This panel closes one side of a tracked robot's welded aluminium hull and carries its running gear in mud and rain; 80 are needed a year. In mm forward and up from the ground under the wheels' middle, the belly to be welded on runs through (−700,373), (−700,335), (−560,141), (230,141), (290,250) and (290,373), the deck lies on top at 373, and a 20 mm cross bar meets the panel at (312,357). A drive inside, pulling with 3.3 kN, centres on (−557,293) with an 80 mm spigot, four M8 screws at 45° on a 100 mm circle, and two at (−543,193) and (−509,193). Without nuts inside, the panel holds M12 screws at (259.2,263) and (180.3,196.8), M16 glands at (−100,232) and (−48,352), and M8 screws at (−470,152), (−470,232), (−385,152), (−385,232), (−22,158), (28,158), (15,205), (77.5,230.6), (149.5,291.1), (−685,352), (−650,352) and (−655,315).

Nuts can't be reached inside, so the panel itself must hold the threads. That sets its thickness: 12 mm gives an M8 screw one and a half diameters of thread in aluminium, and the M12 screws one diameter. 5052-H32 welds well and stands up to wet and mud.

It is one flat plate, cut by laser. Below and at both ends its edge stands 6 mm outside the belly's line, which leaves a ledge for a fillet weld from outside. The top edge is straight at 373 mm for the deck. At the nose the outline steps forward to 326 mm, so that the cross bar lands wholly on plate.

The drive's opening is 80.4 mm for the 80 mm spigot, and its six screws pass through 9 mm holes, since their threads are in the drive. The lower corners have 18 mm radii and those at the nose 10 mm, so no sharp corner meets the ground or a leg.

The model, in CadQuery:

```python
"""Hull side."""

from math import cos, radians, sin
import cadquery as cq

CLEAR = {3: 3.4, 4: 4.5, 5: 5.5, 6: 6.6, 8: 9.0, 10: 11.0, 12: 13.5}


def polar(radius, angle, centre=(0, 0)):
    return centre[0] + radius * cos(radians(angle)), centre[1] + radius * sin(radians(angle))


def bolt_circle(diameter, count, start=0, centre=(0, 0)):
    return [polar(diameter / 2, start + 360 * k / count, centre) for k in range(count)]


def on_slide(along, across=0):
    """A point of the side view, measured from the idler along its slide and square to it."""
    return polar(across, TENSION_ANGLE + 90, polar(along, TENSION_ANGLE, IDLER))


SPROCKET = (-557, 293)
IDLER = (345, 335)
TENSION_ANGLE = 40
SLIDE_T = 15
GUIDES = (-112, -215)
ROLLER = (12, 32, SLIDE_T)
DOUBLER = (-225, 101)
WALL = 12
KEEL = 135
DECK_TOP = 385
DECK_UNDER, NOSE_X, TAIL_X = DECK_TOP - WALL, 290, -700
GLAND = (-100, 232)
GAS_GLAND = (-48, 352)
DRIVE_SPIGOT, DRIVE_SCREWS = 80, bolt_circle(100, 4, 45)  # gearbox flange: 80 spigot, four M8 on a 100 circle
GEARBOX_SCREWS = [(14, 100), (48, 100)]
REAR_LEG_SCREWS = [(-470, 152), (-470, 232), (-385, 152), (-385, 232)]
DOUBLER_SCREWS = [on_slide(DOUBLER[0] + along, DOUBLER[1] - 9) for along in (-47, 47)]
FRONT_LEG_SCREWS = [(-22, 158), (28, 158), (15, 205)]
REAR_ARM_SCREWS = [(-685, 352), (-650, 352), (-655, 315)]


def outline(corners, thickness):
    """A plate through corners (x, y) or (x, y, radius)."""
    plate = cq.Workplane("XY").polyline([c[:2] for c in corners]).close().extrude(thickness)
    for x, y, radius in [c for c in corners if len(c) > 2]:
        plate = plate.edges(cq.selectors.NearestToPointSelector((x, y, thickness / 2))).fillet(radius)
    return plate


def through(body, diameter, places):
    return body.faces(">Z").workplane(origin=(0, 0, 0)).pushPoints(places).hole(diameter)


side = outline([(TAIL_X - 6, DECK_UNDER), (TAIL_X - 6, 333, 18), (-563, KEEL, 18), (234, KEEL, 18), (NOSE_X + 6, 248, 18),
                (NOSE_X + 6, 325, 10), (326, 345, 10), (326, DECK_UNDER)], WALL)
side = through(side, DRIVE_SPIGOT + 0.4, [SPROCKET])
side = through(side, CLEAR[8], [(SPROCKET[0] + x, SPROCKET[1] + z) for x, z in DRIVE_SCREWS])
side = through(side, CLEAR[8], [(SPROCKET[0] + x, SPROCKET[1] - drop) for x, drop in GEARBOX_SCREWS])
side = through(side, ROLLER[0], [on_slide(along) for along in GUIDES])
side = through(side, 8, REAR_LEG_SCREWS + FRONT_LEG_SCREWS + DOUBLER_SCREWS + REAR_ARM_SCREWS)
side = through(side, 16, [GLAND, GAS_GLAND])

result = side
```
